- Turns a robot's arm turret through a slip clutch that guards the drive; 2 a year.
- Datum: the turret's axis, and z = 0 at the upper friction lining's lower face, mm.
- It meshes with a pinion of module 1.5, 20 teeth and 20° pressure angle, 90 away, whose teeth span z +1 to −17.
- It is centred on a hub of Ø111.9, which turns inside it when the clutch slips.
- Two friction linings grip it, each 128 outside, 112.5 inside and 1.5 thick. The lower one lies on a pressure ring of Ø134 × 8, pushed up with 2.9 kN.
- Fixed switches stand underneath, their faces at z −23. They sense a screw head 6 high that hangs from the pressure ring.
- The clutch slips at 120 N m.

A centre distance of 90 mm with a 20-tooth pinion of module 1.5 leaves 100 teeth, on a 150 mm pitch circle. At slip the tooth force is 120 / 0.075 = 1,600 N, and 16 mm of face width keeps the root near 150 MPa. C45 carries that unhardened, so the ring is turned from hollow bar and hobbed.

The pressure ring and the lower lining have to fit within the gear's own height. I recess the underside to Ø136, 9.5 mm deep: the 8 mm pressure ring and its 1.5 mm lining fill exactly that and end flush. A web 6.5 mm thick remains for the linings to grip, and 5 mm of rim under the teeth.

The bore is 112 mm, a running fit on the hub, as the ring must turn there when it slips.

CAD program (CadQuery, mm):

```python
"""Turret gear. A ring, gripped by its web between two linings.

Here z = 0 is the gear's underside, 16 mm below the brief's datum at the upper lining."""

import math
import cadquery as cq

LEAD_IN = 0.5
TURRET_MODULE = 1.5
TURRET_TEETH = 100
GEAR_FACE = 16
GEAR_HUB = 112
GEAR_WEB = 6.5
GEAR_RECESS = 136


def sin(angle):
    return math.sin(math.radians(angle))


def cos(angle):
    return math.cos(math.radians(angle))


def polar(r, angle, centre=(0, 0)):
    return centre[0] + r * cos(angle), centre[1] + r * sin(angle)


def tooth_half_angle(module, teeth, r, backlash):
    """Half the angle that a 20 degree involute tooth takes up at radius r."""
    involute = lambda a: math.degrees(math.tan(a) - a)
    base = module * teeth / 2 * cos(20)
    return 90 / teeth - math.degrees(backlash / module / teeth) + involute(math.radians(20)) - involute(math.acos(min(base / r, 1)))


BACKLASH = 0.12


def gear_outline(module, teeth):
    """Involute teeth, the first on +x."""
    r = module * teeth / 2
    root, tip = r - 1.25 * module, r + module
    low = max(r * cos(20), root)
    radii = [low + (tip - low) * (k / 4) ** 1.5 for k in range(5)]

    def at(radius, side, n):
        return polar(radius, 360 * n / teeth + side * tooth_half_angle(module, teeth, radius, BACKLASH))

    outline = cq.Workplane("XY").moveTo(*at(root, -1, 0))
    for k in range(teeth):
        if low > root:
            outline = outline.lineTo(*at(low, -1, k))
        outline = (
            outline
            .spline([at(radius, -1, k) for radius in radii[1:]], includeCurrent=True)
            .threePointArc(at(tip, 0, k), at(tip, 1, k))
            .spline([at(radius, 1, k) for radius in radii[-2::-1]], includeCurrent=True)
        )
        if low > root:
            outline = outline.lineTo(*at(root, 1, k))
        outline = outline.threePointArc(at(root, 0, k + 0.5), at(root, -1, k + 1))
    return outline.close()


WEB_Z = GEAR_FACE - GEAR_WEB

gear = (
    gear_outline(TURRET_MODULE, TURRET_TEETH)
    .extrude(GEAR_FACE)
    .cut(cq.Workplane("XY").circle(GEAR_HUB / 2).extrude(GEAR_FACE))
    .cut(cq.Workplane("XY").circle(GEAR_RECESS / 2).extrude(WEB_Z))
)

# the recess has a lead-in at the underside
gear = gear.faces("<Z").edges(cq.selectors.RadiusNthSelector(0)).chamfer(LEAD_IN)

result = gear
```
